- Takes 100 A from the bimetal of a breaker's upper pole, past the back of the lower pole, to a bus stud. Limit 3.5 A/mm².
- Datum: M6 stud axis and front face of the bus, on which the strap lies under a 14 mm washer. The bus's outer edge is 6.7 mm right.
- Bimetal: 11 mm wide, joined to a face that looks left, 5.3 mm left of the stud, 44 to 50 mm forward, centred 45.7 mm up.
- Calibration: an M3 screw pushes left on the opposite side, 48 mm forward. The strap must bend and keep its set. The case supports it up to 31 mm forward.
- Case: 3 mm in front of the bus face. Behind the lower pole a duct bulges back past the bus face, ending 8 mm left of the stud. Width inside the pole: 12.5 mm.
- The lower pole is the opposite hot leg, so insulation is needed outside the case.
- 100,000 a year.

This strap has to pass behind a pole of opposite polarity in a 3 mm gap, so it is 2.5 mm copper, laid flat and coated with epoxy outside the case. Only the joints are masked.

A single bend turns it forward into the upper pole. The upright reaches 50 mm in front of the bus, and the bimetal is brazed within its last 6 mm. The calibration screw presses 17 mm beyond the case's support. Copper yields there and keeps the setting.

The bend takes up the space directly beside the upright, so the flat part starts further right, 12 mm wide. Lower down it steps left, back over the bus, and becomes 14.5 mm wide under the washer. Its left edge stays 7.8 mm from the stud's axis, just clear of the duct.

The smallest section is 12 x 2.5 = 30 mm², or 3.3 A/mm². A progressive die makes the blank and the bend; tin goes on after brazing and before the epoxy.

CAD program (CadQuery, mm):

```python
"""Right load strap. Runs from the upper pole behind the lower one.

x points right, y forward from the front face of the bus, z down.
The stud's axis is at x = 33.8, z = 35.7.
"""

import cadquery as cq

BUS_X = (17, 40.5)
BUS_STUD = (33.8, 406.5)
STRAP = 2.5
STUD_HOLE = 6.4
BREAKER_Y, POLE = 442.2, 10
STRAP_BAND = 12
RISER_X = 28.5
LOAD_X = 26
LOAD_Y = STRAP / 2
STUD_EDGE = 7.5

near, far, root = STRAP_BAND / 2 - POLE, -STRAP_BAND / 2 - POLE, RISER_X + 2 * STRAP
stud = BREAKER_Y - BUS_STUD[1]

# Flat part in x and z; a third number rounds that corner.
plan = [
    (LOAD_X, near + 14, 3),
    (root + 1, near + 4, 2),
    (root + 1, near),
    (root, near),
    (root, far),
    (root + 13, far, 3),
    (root + 13, near + 10, 3),
    (BUS_X[1], near + 18, 3),
    (BUS_X[1], stud + STUD_EDGE, 6.5),
    (LOAD_X, stud + STUD_EDGE, 6.5),
]

flat = (
    cq.Workplane("XZ")
    .polyline([p[:2] for p in plan])
    .close()
    .moveTo(BUS_STUD[0], stud)
    .circle(STUD_HOLE / 2)  # lug M6
    .extrude(-STRAP)
)
for x, z, r in (p for p in plan if p[2:]):
    corner = cq.selectors.NearestToPointSelector((x, LOAD_Y, z))
    flat = flat.edges("|Y").edges(corner).fillet(r)

# Copper 2.5 x 12, bent up from the flat part
foot = RISER_X + STRAP / 2 + 2 * STRAP
riser = (
    cq.Workplane("XY", origin=(0, 0, -POLE))
    .polyline([
        (foot, 0),
        (foot, STRAP),
        (RISER_X + STRAP, STRAP),
        (RISER_X + STRAP, 50),
        (RISER_X, 50),
        (RISER_X, 0),
    ])
    .close()
    .extrude(STRAP_BAND / 2, both=True)
)
for x, y, r in ((RISER_X + STRAP, STRAP, STRAP), (RISER_X, 0, 2 * STRAP)):
    corner = cq.selectors.NearestToPointSelector((x, y, -POLE))
    riser = riser.edges("|Z").edges(corner).fillet(r)

result = flat.union(riser)
```
